Turning this screw moves a milling machine's saddle across its knee, 6 mm a turn and away from the operator for a clockwise turn, by hand or through a gear, with up to 22 kN of thrust and 85 N m. Measured outward from the knee's front face, the saddle's bronze nut works between -573 and -217 mm, an oil seal for 25 mm runs at -165 to -158, the keyed gear of 25 mm bore sits at -117 to -93, thrust bearings of 20 mm bore lie at -21 to -11 and 11 to 21, a keyed dial hub of 18 mm bore at 29 to 45, and a free-running handwheel of 18 mm bore ends at 122 and must be kept on. It enters from behind, through the waiting gear, and 200 are needed a year.

For a nut fixed to the saddle, "clockwise moves away" means a left-hand thread. I choose Tr32x6 in C45, turned between centres. The thread runs from -580 to -185 mm, so the nut stays fully engaged at both ends of its travel.

As the screw comes in from behind, every seat is smaller than the one before it: 32, 25, 20 and 18 mm. The 25 mm length carries seal and gear, and its end at -21 mm is the shoulder for the inner thrust bearing. An M20x1 thread from 19 to 29 mm takes the lock nut that closes the pair.

That thread is the weakest section: 22 kN on 277 mm² is 79 MPa. The 25 mm seat sees 28 MPa in torsion, before the keyseat is counted.

An 8 mm key drives the gear, and a 6 mm key the dial hub. The 8 mm key stands 3 mm out of the shaft and would tear the seal, so it goes in only once its seat has passed the seal, in the 41 mm before the gear. The last length is 17.95 mm, so the handwheel turns freely, and an M8 thread in the end holds its washer.

The model, in build123d:

```python
"""Cross screw."""

import math
from build123d import *

CUT = Mode.SUBTRACT
HERE = Location()


def up(z, flip=False):
    """A step along a seat's axis; flip turns the piece over."""
    return Pos(0, 0, z) * Rot(180 * flip, 0, 0)


PITCH = {3: 0.5, 4: 0.7, 5: 0.8, 6: 1, 8: 1.25, 10: 1.5, 12: 1.75, 16: 2, 20: 2.5, 24: 3}
KEYS = {6: (6, 3.5, 2.8), 8: (7, 4, 3.3), 20: (12, 7.5, 4.9)}  # DIN 6885 by width: height, depth in the shaft, in the hub
KEY_LENGTH = 20
RUN = 0.05
SELECT_STEP = 30
SELECT_DEPTH = -87
DIAL_AT = 21
SHAFT_END = 122
JOURNAL_AT = 29
DIAL_KEY_AT = 37
CLUTCH_FLOOR = 45


def outline(points):
    """A sketch through the corners (u, v) or (u, v, radius)."""
    corners, path = [Vector(p[0], p[1]) for p in points], []
    for k, (point, here) in enumerate(zip(points, corners)):
        if len(point) < 3:
            path.append((here,))
            continue
        before, after = (corners[k - 1] - here).normalized(), (corners[(k + 1) % len(corners)] - here).normalized()
        half = math.acos(before.dot(after)) / 2
        leg = point[2] / math.tan(half)
        path.append((here + before * leg, here + (before + after).normalized() * (point[2] / math.sin(half) - point[2]), here + after * leg))
    return joined(path)


def joined(path):
    """A face bounded by corners and three-point arcs, with straight lines between them."""
    edges = []
    for this, following in zip(path, path[1:] + path[:1]):
        if len(this) == 3:
            edges.append(Edge.make_three_point_arc(*this))
        if (Vector(this[-1]) - Vector(following[0])).length > 1e-5:
            edges.append(Edge.make_line(this[-1], following[0]))
    return Face(Wire(edges))


def span(size):
    return size if isinstance(size, tuple) else (-size, size)


def across(axis, at):
    return {"X": Plane.YZ.offset(at), "Y": Plane.XZ.offset(-at), "Z": Plane.XY.offset(at)}[axis].location


def prism(axis, points, length, mode=Mode.ADD, seat=HERE):
    """An outline extruded along X (y, z), Y (x, z) or Z (x, y). length: (from, to), or a half length."""
    start, end = sorted(span(length))
    place = seat * across(axis, end if axis == "Y" else start)
    extrude(outline(points).moved(place), end - start, dir=Plane(place).z_dir, mode=mode)


def oblong(u, v, r=0):
    (u0, u1), (v0, v1) = span(u), span(v)
    return [(a, b, r) if r else (a, b) for a, b in ((u0, v0), (u1, v0), (u1, v1), (u0, v1))]


def block(x, y, z, r=0, axis="Z", mode=Mode.ADD, seat=HERE):
    """A box between limits, its edges along the axis rounded by r."""
    u, v, length = {"X": (y, z, x), "Y": (x, z, y), "Z": (x, y, z)}[axis]
    prism(axis, oblong(u, v, r), length, mode, seat)


def pattern(solid, seats, mode):
    add([solid.moved(seat) for seat in (seats if isinstance(seats, list) else [seats])], mode=mode)


def turned(points, seats=HERE, mode=Mode.ADD):
    """A profile (radius, z) revolved about each seat's axis."""
    pattern(Solid.revolve(outline(points).moved(Plane.XZ.location), 360, Axis.Z), seats, mode)


def stepped(start, *steps, hole=0, edge=0.5, seats=HERE, mode=Mode.ADD):
    """A shaft or bore from start, in steps of (diameter, up to z); a shaft is chamfered at both ends."""
    edge, points, z = edge * (mode != CUT), [], start
    for d, end in steps:
        points, z = points + [(d / 2, z), (d / 2, end)], end
    if edge:
        points = [(points[0][0] - edge, start), (points[0][0], start + edge), *points[1:-1], (points[-1][0], z - edge), (points[-1][0] - edge, z)]
    r, lead_in = hole / 2, edge * (hole > 0)
    turned([(r + lead_in, start), *points, (r + lead_in, z), *([(r, z - lead_in), (r, start + lead_in)] if lead_in else [])], seats, mode)


def tapped(seats, d, depth, pitch=None):
    """Blind threads, with the core drill's run-out and point."""
    pitch = pitch or PITCH[d]
    core, drilled_to = (d - pitch) / 2, depth + 2 * pitch
    turned([(0, 0), (d / 2, 0), (d / 2, -depth), (core, -depth), (core, -drilled_to), (0, -drilled_to - 0.6 * core)], seats, CUT)


def key_at(d, z, wide=8):
    """Where a parallel key lies in a shaft."""
    return Pos(d / 2 - KEYS[wide][1], 0, z) * Rot(0, 90, 0)


def keyseat(d, z, wide=8, length=KEY_LENGTH, angle=0):
    block(length / 2, wide / 2, (0, KEYS[wide][0]), wide / 2, mode=CUT, seat=Rot(0, 0, angle) * key_at(d, z, wide))


def hand_end(end):
    """The steps of a shaft from its thrust bearings outward: M20x1 for their nut, the dial hub's seat, and the journal of the wheel or crank."""
    return (25, -DIAL_AT), (20, JOURNAL_AT), (18, CLUTCH_FLOOR), (18 - RUN, end)


with BuildPart() as screw:  # Tr32x6 LH, drawn plain
    stepped(-580, (32, -185), *hand_end(SHAFT_END), edge=1)
    keyseat(25, SELECT_DEPTH - SELECT_STEP + 12)
    keyseat(18, DIAL_KEY_AT, 6, 14)
    tapped(up(SHAFT_END), 8, 20)

result = screw.part
```
